- Small gear of a film stretcher. One sits on the motor and one on the fast roller, both meshing with the same large gear.
- Large gear: aluminium, 60 teeth, module 2.5, pressure angle 20°, 20 mm wide, with its axis 100 mm away.
- The fast roller must turn three times as fast as the large gear.
- Both shafts are 15 mm across, with a 5 × 5 × 16 mm key. A washer clamps the gear endwise against a flat shoulder or spacer.
- Speed 330 rpm; torque 5 Nm running, 12 Nm peak.
- Under a closed hood, greased by hand.
- 800 a year, two to a machine.

The ratio and centre distance settle the count: 20 teeth at module 2.5 give a 50 mm pitch circle, which with the large gear's 150 mm makes 100 mm between axes. Twenty teeth at 20° can be hobbed without undercut.

Each working flank of the pinion is loaded three times as often as one of the large gear, so it is the one made of steel, C45. At 12 Nm the tooth force is 480 N. Over 20 mm of width that bends a tooth with about 30 MPa.

The blank is a plain disc, 55 mm across and 20 mm thick, without a hub, since the washer clamps it between flat faces. The bore is reamed to 15.02 mm and the keyway broached right through. Each tooth gap is 0.15 mm wider than standard, for running play.

The model, in CadQuery:

```python
"""Stretch pinion."""

import math
import cadquery as cq


def polar(radius, degrees):
    return radius * math.cos(math.radians(degrees)), radius * math.sin(math.radians(degrees))


MODULE = 2.5
PINION_TEETH = 20
GEAR_W = 20
BACKLASH = 0.15
GEAR_BORE = 15.02
KEY = (5, 16)
KEY_TOP = 9.8

teeth = PINION_TEETH

pitch = MODULE * teeth / 2
base, tip, root = pitch * math.cos(math.radians(20)), pitch + MODULE, pitch - 1.25 * MODULE


def flank(r):
    roll = math.acos(min(base / r, 1))
    return polar(r, 90 / teeth + math.degrees(BACKLASH / 2 / pitch + math.tan(roll) - roll - math.tan(math.radians(20)) + math.radians(20)))


start = max(base, pitch - MODULE)
side = [flank(start + (tip - start) * k / 4) for k in range(5)]
floor = polar(root, math.degrees(0.32 * MODULE / root))
gap = (
    cq.Workplane("XY")
    .moveTo(tip + 1, 0)
    .lineTo(tip + 1, side[-1][1])
    .lineTo(*side[-1])
    .spline(side[-2::-1], includeCurrent=True)
    .tangentArcPoint(floor, relative=False)
    .lineTo(floor[0], 0)
    .close()
    .extrude(GEAR_W)
    .mirror("XZ", union=True)
)

wheel = cq.Workplane("XY").circle(tip).circle(GEAR_BORE / 2).extrude(GEAR_W)
for i in range(teeth):
    wheel = wheel.cut(gap.rotate((0, 0, 0), (0, 0, 1), 360 / teeth * i))
wheel = wheel.cut(cq.Workplane("XY").box(KEY_TOP, KEY[0], GEAR_W, centered=(False, True, False)))

result = wheel
```
